Soap reaches a dispenser's pump from the bottom of the cup through this part. The datum is the shoulder in the pump's socket, against which its upper end rests. The socket is 4.9 mm wide for the first 2.8 mm, with an inward ring 0.1 mm high half way, and flares below that.

The cup's floor lies 80.3 mm under the shoulder and is 52 mm across inside. At most 15 ml of soap may stay out of reach, and the inlet must not seal itself against the floor. The soap beyond the shoulder passes a 2.8 mm throat. Suction stays below 1 bar. The part stands in water-based soap for years, and 300,000 are needed each year.

A constant section calls for extruded tube cut to length, and LDPE is cheap, soap-proof and soft enough to push into the socket by hand. At 5 mm outside it is 0.1 mm tight, and the socket's ring bites into it. The 0.8 mm wall leaves a 3.4 mm bore. That is wider than the throat, but the throat is only 1 mm long, and thick soap drags along the tube's whole length: over 30 times as much as in the throat. So the tube sets how fast the pump refills. With soap of 1 Pa·s, drawing the pump's 2 ml in one second takes 128 × 1 × 0.077 × 0.000002 / (π × 0.0034⁴) = 47,000 Pa, about 0.5 bar, which is below the 1 bar limit. Soap three times as thick needs three seconds at the same suction.

The length is 77 mm on the axis. The lower end is cut at 30 degrees, so its tip reaches 78.4 mm and stays 1.9 mm above the floor. If the tube were pushed down, only the tip would touch and the inlet would stay open. The top of the slanted opening is 4.3 mm above the floor, which leaves about 9 ml behind in a 52 mm cup. The upper end is cut square to meet the shoulder.

CAD program (CadQuery, mm):

```python
"""Dip tube."""

import math

import cadquery as cq

TUBE_D = 5
TUBE_WALL, TUBE_L, TUBE_MITRE = 0.8, 77, 30

mitre_drop = TUBE_D * math.tan(math.radians(TUBE_MITRE))

# Everything below the mitred end
mitre = (
    cq.Workplane("XZ")
    .polyline(
        [
            (-TUBE_D, -TUBE_L + mitre_drop),
            (TUBE_D, -TUBE_L - mitre_drop),
            (TUBE_D, -TUBE_L - 2 * TUBE_D),
            (-TUBE_D, -TUBE_L - 2 * TUBE_D),
        ]
    )
    .close()
    .extrude(TUBE_D, both=True)
)

tube = (
    cq.Workplane("XY")
    .circle(TUBE_D / 2)
    .circle(TUBE_D / 2 - TUBE_WALL)
    .extrude(-TUBE_L - TUBE_D)
    .cut(mitre)
)

result = tube
```
